The low-voltage board of a kiosk substation stands on a steel floor above an open pit. This part holds the two foot bolts of one side of the board from below.

- Floor: 3 mm steel plate with two 11 mm holes, 45 mm to each side of the part's middle.
- Board foot: 3 mm sheet on top of the floor, over the same holes.
- Bolts: M10 x 20, class 8.8, put in from above. About 14 mm of each reaches below the floor.
- Bolt tension when tightened: up to 26 kN (58 mm² x 450 MPa).
- One fitter works from above, and nobody can hold a nut underneath.
- Free height under the floor: 82 mm.
- Damp air rises from the pit.
- Quantity: 300 a year.

Nobody can reach under the floor, so the thread has to be there already and must not turn. A flat steel bar with two tapped M10 holes, welded under the plate, does both.

The floor itself is too thin to tap. At 26 kN its thread would shear over at most π x 10 x 3 = 95 mm², or 270 MPa, where S235 yields in shear at about 136 MPa. The bar is 12.7 mm thick: π x 10 x 12.7 = 400 mm², or 65 MPa. The bolts reach 14 mm below the floor, so they use its whole thickness.

The bar is 130 x 38.1 mm, which leaves 20 mm beyond each hole's centre and 14 mm of steel beside each thread. One bar for both bolts also fixes their 90 mm pitch. It is sawn from standard flat, drilled and tapped, and painted together with the floor.

The model, in build123d:

```python
"""Nut bar. Under the floor; the board's feet are bolted into it."""

from build123d import *

INCH = 25.4
FLAT_13 = 12.7
BOARD_BOLT_X = 45
NUT_BAR_L, NUT_BAR_W = 2 * BOARD_BOLT_X + 40, 1.5 * INCH
HANGING = (Align.CENTER, Align.CENTER, Align.MAX)


def holes(d, points, plane=Plane.XY, depth=None):
    """Holes at points of a plane: through, or so deep under it."""
    with Locations(*[plane * Pos(*point) for point in points]):
        if depth:
            Cylinder(d / 2, depth, align=HANGING, mode=Mode.SUBTRACT)
        else:
            Hole(d / 2)


def grid(xs, ys):
    return [(x, y) for x in xs for y in ys]


def both(value, middle=0):
    return (middle - value, middle + value)


with BuildPart() as bar:
    Box(NUT_BAR_L, NUT_BAR_W, FLAT_13, align=HANGING)
    holes(10, grid(both(BOARD_BOLT_X), [0]))

result = bar.part
```
